Under the capacitor a pinched copper tube ends in a sharp edge, 15 mm wide and 0.3 mm thick. If it is knocked, the vacuum is lost; if it is touched, it cuts. We want a guard over it. Heights are from the plate the unit is bolted to. The edge is at 2.5 mm. Above it a copper boss, 20 mm across, ends at 9 mm, and the underside of the foot around the boss is at 10 mm. The guard holds on to the boss, goes on after pumping and must not touch the plate or the edge. It carries no load but handling, at up to 125 °C. Allow for 2,000 a year.

There are only 2.5 mm between plate and edge for a floor and two gaps, so the guard must be thin. A small cup drawn from 0.6 mm copper fits: its floor lies from 1.2 to 1.8 mm, which leaves 0.7 mm to the edge and 1.2 mm to the plate.

The bore is 20.1 mm, a slip fit on the boss. At 8.7 mm tall, the cup overlaps the boss by 0.9 mm and stops 0.1 mm short of the foot. That ring of solder is short, but the guard weighs only a few grams and carries nothing. Copper takes solder readily and expands with the boss.

The corner has a 1.2 mm inside radius for drawing, and the pinched edge clears the wall by 2.4 mm at each end. The outside is silvered.

CAD program (OpenSCAD, mm):

```openscad
// Tube cover, open end up. z = 0 is the underside of its floor, 1.2 mm above the plate.

$fn = 96;

COVER_H = 8.7;
COVER_BEND = 1.2;
COVER_T = 0.6;
BOSS_HOLE = 20.1;
eps = 0.01;

// A cylinder on the axis of the part, its lower rim rounded by bend.
module boss(d, z0, z1, bend) {
    rotate_extrude()
        polygon(concat(
            [[0, z1], [0, z0]],
            [for (a = [-90 : 360 / $fn : 0])
                [d / 2 - bend + bend * cos(a), z0 + bend + bend * sin(a)]],
            [[d / 2, z1]]
        ));
}

difference() {
    boss(BOSS_HOLE + 2 * COVER_T, 0, COVER_H, COVER_BEND + COVER_T);
    boss(BOSS_HOLE, COVER_T, COVER_H + eps, COVER_BEND);
}
```
